Five grease nipples on an outdoor slew drive need protection, or the grease gun will push mud into the bearings. The protection comes off by hand at each greasing, every 300 to 1,000 hours, and must not get lost.

Heights along the nipple, from its seat:

- hexagon, 11 mm across flats, up to 3.5 mm
- round shank, 6.5 mm, up to 5 mm
- neck, 5 mm, from 7.5 to 8.5 mm
- head, 6.5 mm, from 9.7 to 10.5 mm, then a cone to the tip at 12.5 mm

The grease gun's coupler grips the head. Beyond 9 mm from the nipple's axis, the surface around it may stand up to 3 mm above the seat. Two nipples point into the drive's bore, where hoses pass 37 mm from the seat.

Conditions are mud, hosing, grease and −25 to +50 °C. We need 2,500 a year.

To stay with its nipple, the cap is moulded in one piece with a strap and a collar. TPE is soft enough to snap on and for the strap to bend at every greasing.

The collar's bore is 5.9 mm and grips the 6.5 mm shank just above the hexagon, below where the coupler works. A bead of the same 5.9 mm inside the cap catches under the head. The hollow ends at 13 mm, 0.5 mm above the nipple's tip.

The strap is 3 × 1 mm and loops out to 15 mm from the axis. About 22 mm of it lies free, enough to lift the cap over the tip and swing it aside. Its lower run is 3.75 mm above the seat, so it clears the surface around. A 12 mm brim on the 9.5 mm cap gives fingers a hold, and the collar has a tab.

The loop lies in the mould's parting. One slide forms both bores; bead and collar stretch 10% to come off it. The discs' faces lean 0.15 mm for draft.

CAD program (OpenSCAD, mm):

```openscad
// Nipple cap. Snaps over the nipple's head; a strap ties it to a collar just above the nipple's hexagon. z counts from the nipple's seat.

$fn = 96;
eps = 0.01;

NIPPLE_HEX = 3.5;
NIPPLE_HEAD_D = 6.5;
NIPPLE_NECK_Z = 7.5;
NIPPLE_CHIN_Z = 9.7;
DUST_CAP_D = 9.5;
DUST_CAP_RIM_D = 12;
DUST_CAP_TOP = 14.8;
STRAP_THICK = 1;
STRAP_WIDTH = 3;
STRAP_REACH = 15;
CAP_TAB = 9.5;
DUST_CAP_BRIM = 1.5;
DUST_CAP_LEAN = 0.15;
DUST_CAP_BEAD = 0.3;
DUST_CAP_BEAD_Z = 9.1;
DUST_CAP_ROOM_Z = 13;

head = NIPPLE_HEAD_D / 2;
tight = head - DUST_CAP_BEAD;
r = DUST_CAP_D / 2;
rim = DUST_CAP_RIM_D / 2;
lean = DUST_CAP_LEAN;
collar = NIPPLE_HEX + DUST_CAP_BRIM;
brim = DUST_CAP_TOP - 2 * lean;
low = NIPPLE_HEX + (DUST_CAP_BRIM - STRAP_THICK) / 2;
high = brim - lean;
mouth = collar + STRAP_THICK;

// The inside of a nipple cap from its tight collar up, with a bead that catches under the nipple's head.
module cap_hollow() {
    rotate_extrude()
        polygon([
            [0, NIPPLE_HEX - eps],
            [tight, NIPPLE_HEX - eps],
            [tight, collar],
            [head, collar + STRAP_THICK / 2],
            [head, NIPPLE_NECK_Z],
            [tight, DUST_CAP_BEAD_Z],
            [head, NIPPLE_CHIN_Z],
            [head, DUST_CAP_ROOM_Z],
            [0, DUST_CAP_ROOM_Z]
        ]);
}

module slot(length, height) {
    hull()
        for (side = [-1, 1])
            translate([side * (length - height) / 2, 0])
                circle(d = height);
}

// The strap's loop, and the collar's pull tab
module strap() {
    rotate([90, 0, 0])
        linear_extrude(STRAP_WIDTH, center = true) {
            translate([0, (low + high) / 2])
                difference() {
                    slot(2 * STRAP_REACH, high - low);
                    slot(2 * (STRAP_REACH - STRAP_THICK), high - low - 2 * STRAP_THICK);
                    translate([-STRAP_REACH - eps, -(high - low) / 2 - eps])
                        square([STRAP_REACH + eps, high - low + 2 * eps]);
                }
            translate([-CAP_TAB, low])
                square([CAP_TAB, STRAP_THICK]);
        }
}

// Collar and cap; their faces fall away from the axis, for draft
module collar_and_cap() {
    rotate_extrude()
        polygon([
            [0, NIPPLE_HEX],
            [head, NIPPLE_HEX],
            [rim, NIPPLE_HEX + lean],
            [rim, collar - lean],
            [head, collar],
            [0, collar]
        ]);
    rotate_extrude()
        polygon([
            [0, mouth - lean],
            [r, mouth + lean],
            [r, brim - DUST_CAP_BRIM - lean],
            [rim, brim - DUST_CAP_BRIM],
            [rim, brim],
            [0, DUST_CAP_TOP]
        ]);
}

difference() {
    union() {
        strap();
        collar_and_cap();
    }
    cap_hollow();
}
```
